- Joins a welded steel column to a concrete hall floor and lets it be set plumb. The column carries an overhead robot.
- Datum: middle of the column's front face, x to the rear. The column is a box 480 wide and 723 deep, welded on top.
- Load: 3.4 kN hanging 1,060 mm ahead of the datum, plus 2.4 kN m tipping forward. Leave the column's own weight out of the sum.
- The floor takes bonded M20 anchors and isn't flat.
- Cables and an air hose leave through an opening in the column's front, 170 wide, and drop into a floor duct just ahead of it.
- Inside the column: four M5 cable clips at x 50, y −75.5, −46.5, −12 and 33.5, and an M5 earth point at x 342, y −150.
- Floor space 1.1 × 0.75 m. 120 a year.

The column wants to tip forward, so the plate reaches 110 mm ahead of it and puts the last anchors 27 mm behind it. About the front jack screws, the rear pair shares (3.4 × 0.975 + 2.4) / 0.835 = 6.8 kN, or 3.4 kN each.

It is laser-cut from 25 mm S355, which welds to the column and gives the M16 jack screws 25 mm of thread. The outline is 900 × 604 mm, so 62 mm shows on each side of the column, enough for a washer clear of the weld. Six Ø22 holes take the anchors. Each has a jack screw about 50 mm away, so that tightening the anchor doesn't bend the plate; two of the eight jacks stand at the very front.

A notch 200 wide and 100 deep lets the lines down to the duct. The five M5 threads are cut before welding, because the column then shuts them in, and the M16 threads after it. The upper edge is broken by 0.5 mm.

The model, in build123d:

```python
"""Foot plate. x = 0 lies 1060 ahead of the column's front face, under the robot, and z = 0 is the plate's underside."""

import math
from dataclasses import dataclass
from build123d import *

EDGE_BREAK = 0.5  # on cut edges that a hand meets


def polar(r, angle, about=(0, 0)):
    return about[0] + r * math.cos(math.radians(angle)), about[1] + r * math.sin(math.radians(angle))


def grid(xs, ys):
    return [(x, y) for x in xs for y in ys]


def contour(circles, inset=0.0):
    """The face inside a band laid anticlockwise round circles (x, y, r); a negative r is a hollow, 0 a sharp corner."""
    discs = [(Vector(x, y), r - inset) for x, y, r in circles]
    normals, edges = [], []
    for (a, p), (b, q) in zip(discs, discs[1:] + discs[:1]):
        normals.append(math.degrees(math.atan2((b - a).Y, (b - a).X) - math.acos((p - q) / (b - a).length)))
    for k, (centre, r) in enumerate(discs):
        arrive, leave, (following, q) = normals[k - 1], normals[k], discs[(k + 1) % len(discs)]
        turn = (leave - arrive) % 360 if r > 0 else -((arrive - leave) % 360)
        if r:
            edges.append(Edge.make_three_point_arc(*(centre + Vector(polar(r, arrive + turn * t)) for t in (0, 0.5, 1))))
        edges.append(Edge.make_line(centre + Vector(polar(r, leave)), following + Vector(polar(q, leave))))
    return Face(Wire(edges))


def oblong(x0, x1, y0, y1, r=0):
    """Circles for the contour of a rectangle with round corners."""
    return [(x0 + r, y0 + r, r), (x1 - r, y0 + r, r), (x1 - r, y1 - r, r), (x0 + r, y1 - r, r)]


def half_section(profile):
    """The face inside points (r, z); a third number breaks that corner: a chamfer, or if negative a round."""
    edges, ends = [], []
    for k, (r, z, *size) in enumerate(profile):
        corner = Vector(r, z)
        back, on = ((Vector(*near[:2]) - corner).normalized() for near in (profile[k - 1], profile[(k + 1) % len(profile)]))
        half, size = math.radians(back.get_angle(on)) / 2, sum(size)
        leg = size if size >= 0 else -size / math.tan(half)
        ends.append((corner + back * leg, corner + on * leg))
        if size > 0:
            edges.append(Edge.make_line(*ends[-1]))
        elif size < 0:
            edges.append(Edge.make_three_point_arc(ends[-1][0], corner + (back + on).normalized() * (size - size / math.sin(half)), ends[-1][1]))
    return Face(Wire(edges + [Edge.make_line(a[1], b[0]) for a, b in zip(ends, ends[1:] + ends[:1])]))


def spun(profile, plane=Plane.XY):
    """The profile revolved about the plane's normal."""
    return plane * Solid.revolve(Plane.XZ * half_section(profile), 360, Axis.Z)


PITCH = {3: 0.5, 4: 0.7, 5: 0.8, 6: 1, 8: 1.25, 10: 1.5, 12: 1.75, 16: 2, 20: 2.5}
CLEAR = {3: 3.4, 4: 4.5, 5: 5.5, 6: 6.6, 8: 9, 10: 11, 12: 13.5, 16: 17.5, 20: 22}
DRILL_POINT = 140


@dataclass
class Holes:
    """Drilled holes; depth is that of the full diameter, the thread or the reamed length."""
    points: list
    top: float
    d: float
    depth: float
    pitch: float = 0
    reamed: bool = False
    sunk: float = 0
    point: float = DRILL_POINT

    @property
    def drill(self):
        return round(self.d - 0.2, 1) if self.reamed else self.d - self.pitch

    @property
    def drill_depth(self):
        return self.depth + 2 * self.pitch + 0.5 * self.reamed

    def rooms(self):
        r, core = self.d / 2, self.drill / 2
        mouth = [(r, r - self.sunk / 2), (self.sunk / 2, 0)] if self.sunk else [(r, 0)]
        step = [(core, -self.depth), (r, -self.depth)] if core < r else []
        hole = spun([(0, -self.drill_depth - core / math.tan(math.radians(self.point / 2))), (core, -self.drill_depth), *step, *mouth, (0, 0)])
        return [Pos(x, y, self.top) * hole for x, y in self.points]


def tapped(points, top, m, depth):
    return Holes(points, top, m, depth, PITCH[m])


def machine(work):
    """Cuts each (plane, features) out of the part being built."""
    for plane, features in work:
        for feature in features:
            add([plane * room for room in feature.rooms()], mode=Mode.SUBTRACT)


def pierced(face, *groups):
    """The face with round holes, given as (diameter, points)."""
    return Face(face.outer_wire(), [*face.inner_wires(), *(Pos(*at) * Wire.make_circle(d / 2) for d, points in groups for at in points)])


TOP = Plane.XY
CLIP_BAND = 2.3


def clip_eye(d):
    """The middle of a P-clip's loop, from its screw."""
    return d / 2 + 8, 0, d / 2 + CLIP_BAND


FOOT_T = 25
COLUMN = 1060
HAND_HOLE = (1402, 262)
SUPPLY_D = 27
ANCHORS, JACKS = grid((980, 1255, 1810), (-274, 274)), [*grid((1030, 1210, 1760), (-274, 274)), *grid((975,), (-225, 225))]
FRAME_EARTH = (HAND_HOLE[0], -150)  # inside the column, under the hand hole
FOOT_LINES = {"air": (0, 8), "control": (-35, 7), "bond": (-65, 5), "feeder": (55, SUPPLY_D)}  # y and size of the clips behind the opening
FOOT_CLIPS = {name: (COLUMN + 50, y - clip_eye(d)[0]) for name, (y, d) in FOOT_LINES.items()}
INSIDE_JIG, FOOT_JIG = [(TOP, [tapped([FRAME_EARTH, *FOOT_CLIPS.values()], FOOT_T, 5, 11)])], [(TOP, [tapped(JACKS, FOOT_T, 16, FOOT_T + 4)])]


def foot_face():
    notch = [(960, 110, 10), (1030, 80, -20), (1030, -80, -20), (960, -110, 10)]
    return pierced(contour(oblong(950, 1850, -302, 302, 12) + notch), (CLEAR[20], ANCHORS))


face = foot_face()
thickness = FOOT_T
work = INSIDE_JIG + FOOT_JIG
broken = (TOP,)

with BuildPart() as piece:
    extrude(face, amount=thickness, dir=(0, 0, 1))
    for plane in broken:
        chamfer(piece.faces().sort_by(Axis(plane.origin, plane.z_dir))[-1].outer_wire().edges(), EDGE_BREAK)
    machine(work)

result = piece.part
```
